This is the grip of a 250 A breaker, 100,000 a year. It also keeps fingers off a mechanism that is live at 415 V. All radii are from its pivot, mm.

It sits on a steel lever: a flat bridge at radius 33, 12.6 long in the direction of swing and 30 wide. A 2.9 tapping screw comes up through the centre, 7.6 into the handle. Two live spring hooks of 1.7 wire stand 1.9 above the bridge, 8 either side of centre and 7.6 long.

It rests 5.5 degrees toward the load or 20 toward the line, and is pushed to 8 for the reset, with up to 105 N. The inner cover arches over it at radius 34.9, with an opening 35.5 wide from 22 degrees on the load side to 31 on the line side; the handle must keep this shut. The front window is 13.5 wide, its rim at 39. The door is at 71.

It must insulate and take 105 N, so I choose flame-retardant polyamide with 30 % glass, injection moulded.

The blade is 13 mm wide, about 8 thick at the root, and ends at radius 57.3, which gives fingers 18 mm above the window. Pushed near its tip, 19 mm above the hood, it sees 105 x 19 / 134 mm³ = 15 MPa, little for this material. Slots beside the screw hole keep the section even.

A curved skirt, 1.5 mm thick and 34.6 wide, turns with the blade just under the arch. It is long enough to lap the opening's ends by about 2 mm at both rest positions. At its sides 0.5 mm stays open.

The hooks are live, so a low hood covers them with 1 mm of plastic. Two ridges grip the edges of the bridge. They take the 105 N sideways. The push also tips the handle about the bridge's edge, some 6 mm from the single screw, and the screw must hold it down with 105 x 22 / 6 = 385 N. Over 6 mm of full thread that is 385 / (π x 2.9 x 6) = 7 MPa of shear in the plastic, which it bears easily.

The part in FreeCAD (millimetres):

```python
"""Handle."""

import math
import FreeCAD as App
import Part
from FreeCAD import Vector

DRAFT = 0.5
PILOT_D = 2.3
BRIDGE_W = 12.6
BRIDGE_Z = 33
SPRING_X = 8
HANDLE_W, HANDLE_L, SKIRT_W, SKIRT_R, SKIRT_Y = 13, 57.3, 34.6, 34.5, (-24.6, 22)
HOOD_W, HOOD_L, HOOD_Z = 19.8, 10.2, 36.1  # over the springs' live hooks
MAIN_SPRING_WIRE = 1.7


def outline(corners):
    """A polygon in the YZ plane with its corners rounded."""
    points = [Vector(0, corner[0], corner[1]) for corner in corners]
    edges, ends = [], []
    for i, (y, z, *radius) in enumerate(corners):
        point = points[i]
        if not radius:
            ends.append((point, point))
            continue
        r = radius[0]
        back = (points[i - 1] - point).normalize()
        ahead = (points[(i + 1) % len(points)] - point).normalize()
        half = back.getAngle(ahead) / 2
        start = point + back * (r / math.tan(half))
        end = point + ahead * (r / math.tan(half))
        middle = point + (back + ahead).normalize() * (r / math.sin(half) - r)
        edges.append(Part.Arc(start, middle, end).toShape())
        ends.append((start, end))
    for (_, start), (end, _) in zip(ends, ends[1:] + ends[:1]):
        edges.append(Part.LineSegment(start, end).toShape())
    return Part.Face(Part.Wire(Part.sortEdges(edges)[0]))


def frustum(width, length, height, inset_x, inset_y):
    """A block on the XY plane whose sides lean in by the insets at the top."""
    x, y = width / 2, length / 2
    wedge = Part.makeWedge(-x, 0, -y, -y + inset_y, -x + inset_x, x, height, y, y - inset_y, x - inset_x)
    wedge.rotate(Vector(0, 0, 0), Vector(1, 0, 0), 90)
    return wedge


def block(x, width, length, z0, z1, radius=0):
    """A drafted pad or pocket that narrows from z0 up to z1."""
    height = z1 - z0
    inset = height * math.tan(math.radians(DRAFT))
    if radius:
        parts = [frustum(width - 2 * radius, length, height, 0, inset)]
        cx, cy = width / 2 - radius, length / 2 - radius
        for px, py, angle in [(cx, cy, 0), (-cx, cy, 90), (-cx, -cy, 180), (cx, -cy, 270)]:
            corner = Part.makeCone(radius, radius - inset, height, Vector(0, 0, 0), Vector(0, 0, 1), 90)
            corner.rotate(Vector(0, 0, 0), Vector(0, 0, 1), angle)
            corner.translate(Vector(px, py, 0))
            parts.append(corner)
        solid = frustum(width, length - 2 * radius, height, inset, 0).multiFuse(parts).removeSplitter()
    else:
        solid = frustum(width, length, height, inset, inset)
    return solid.translated(Vector(x, 0, z0))


def on_circle(r, y):
    return Vector(0, y, math.sqrt(r**2 - y**2))


def arc(r, y0, y1):
    return Part.Arc(on_circle(r, y0), on_circle(r, (y0 + y1) / 2), on_circle(r, y1)).toShape()


grip = outline([(-4.1, BRIDGE_Z), (4.1, BRIDGE_Z), (3.9, 42), (3, 53, 10), (2.9, HANDLE_L, 0.8), (-2.9, HANDLE_L, 0.8), (-3, 53, 10), (-3.9, 42)])
grip = grip.extrude(Vector(2 * HANDLE_W, 0, 0)).translated(Vector(-HANDLE_W, 0, 0))
handle = block(0, HANDLE_W, 10, BRIDGE_Z, HANDLE_L).common(grip)

# skirt, and a seat that keys on the lever's bridge
seat_out = (BRIDGE_W + 3.6) / 2
seat_in = (BRIDGE_W + 0.2) / 2
seat_z = BRIDGE_Z - 1.4
seat = Part.makePolygon([
    on_circle(BRIDGE_Z, -seat_out),
    Vector(0, -seat_out, seat_z),
    Vector(0, -seat_in, seat_z),
    Vector(0, -seat_in, BRIDGE_Z),
    Vector(0, seat_in, BRIDGE_Z),
    Vector(0, seat_in, seat_z),
    Vector(0, seat_out, seat_z),
    on_circle(BRIDGE_Z, seat_out),
])
edges = seat.Edges + [
    arc(BRIDGE_Z, SKIRT_Y[0], -seat_out),
    arc(BRIDGE_Z, seat_out, SKIRT_Y[1]),
    arc(SKIRT_R, SKIRT_Y[0], SKIRT_Y[1]),
]
for y in SKIRT_Y:
    edges.append(Part.LineSegment(on_circle(BRIDGE_Z, y), on_circle(SKIRT_R, y)).toShape())
skirt = Part.Face(Part.Wire(Part.sortEdges(edges)[0])).extrude(Vector(SKIRT_W, 0, 0))
skirt.translate(Vector(-SKIRT_W / 2, 0, 0))

hood = block(0, HOOD_W, HOOD_L, BRIDGE_Z, HOOD_Z, 0.6)
handle = skirt.fuse(handle).removeSplitter().fuse(hood).removeSplitter()

for x in (-SPRING_X, SPRING_X):
    handle = handle.cut(block(x, MAIN_SPRING_WIRE + 0.4, HOOD_L - 2, BRIDGE_Z, HOOD_Z - 1))

pilot_h = HANDLE_L - 5 - BRIDGE_Z
pilot_top = PILOT_D / 2 - pilot_h * math.tan(math.radians(DRAFT))
handle = handle.cut(Part.makeCone(PILOT_D / 2, pilot_top, pilot_h, Vector(0, 0, BRIDGE_Z)))

for x in (-4, 4):
    handle = handle.cut(block(x, 2, 3.6, BRIDGE_Z, HANDLE_L - 7, 0.6))  # coring

result = handle.removeSplitter()
Part.show(result)
```
